The robot shows its state by a light round its wrist, just above the tool. We need the piece that brings the light out and closes the windows.

It lies in a groove in the tool flange. Datum: the groove's floor, on the axis. The groove is 1.8 mm deep, and the last 0.3 mm is for sealant under the head that closes it. It has a round seat of 21.8 mm radius and eight windows, each 26° wide with radial sides, the first centred at 22.5° and the rest every 45°. The flange's rim has a radius of 38.9 mm, and nothing should stand out from it.

A lamp board of 21.5 mm radius lies on top, with its lamps facing down within a radius of 14 mm. Its three M2.5 fixings, at a radius of 18.5 mm and 90°, 180° and 270°, pass through to the flange. IP66, −5 to 55 °C. One per robot, 1,000 a year.

One clear piece can fill all eight windows, so it is a ring with eight spokes, moulded in polycarbonate, which takes the knocks at a robot's wrist.

It is 1.5 mm thick throughout, which leaves the 0.3 mm for sealant and lets the mould fill and cool evenly. The ring's opening has a radius of 14.5 mm and surrounds the lamps. Light enters at that edge, runs along the spokes and leaves at their outer ends.

The spokes widen outward like the windows, about 0.2 mm clear of their sides, and end at a radius of 38.7 mm, just inside the rim. The ring has 0.25 mm of clearance in its seat. Three 2.9 mm holes pass the board's fixings, which clamp the lens too, so it needs no fastening of its own.

The model, in CadQuery:

```python
"""Status lens."""

from math import cos, radians, sin
import cadquery as cq

CLEAR = {2.5: 2.9}


class Small:
    """Sizes of the robot's wrist joints, of which the lens uses only the outer radius r."""
    r = 38.5


class BEAD:  # round the status light
    r = Small.r + 0.4


class LENS:
    thick = 1.5
    windows, angle = 8, 26
    inner_r, ring_r, screw_r = 15.5, 21.5, 18.5


def polar(r, angle):
    return (r * cos(radians(angle)), r * sin(radians(angle)))


def spaced(count):
    return [180 / count + 360 / count * k for k in range(count)]


TOOL_BOARD_ANGLES = (90, 180, 270)


def lens_plan(play, reach):
    """A ring with a spoke to each window of the status light."""
    plan = cq.Workplane("XY").circle(LENS.ring_r + 0.3 - play).extrude(LENS.thick)
    half = LENS.angle / 2 - play
    for angle in spaced(LENS.windows):
        spoke = (
            cq.Workplane("XY")
            .polyline([polar(4 * play, angle), polar(50, angle - half), polar(50, angle + half)])
            .close()
            .extrude(LENS.thick)
        )
        plan = plan.union(spoke)
    return plan.intersect(cq.Workplane("XY").circle(reach).extrude(LENS.thick))


lens = (
    lens_plan(0.25, BEAD.r - 0.2)
    .faces(">Z")
    .workplane(origin=(0, 0, 0))
    .hole(2 * (LENS.inner_r - 1))
    .pushPoints([polar(LENS.screw_r, a) for a in TOOL_BOARD_ANGLES])
    .hole(CLEAR[2.5])
)

result = lens
```
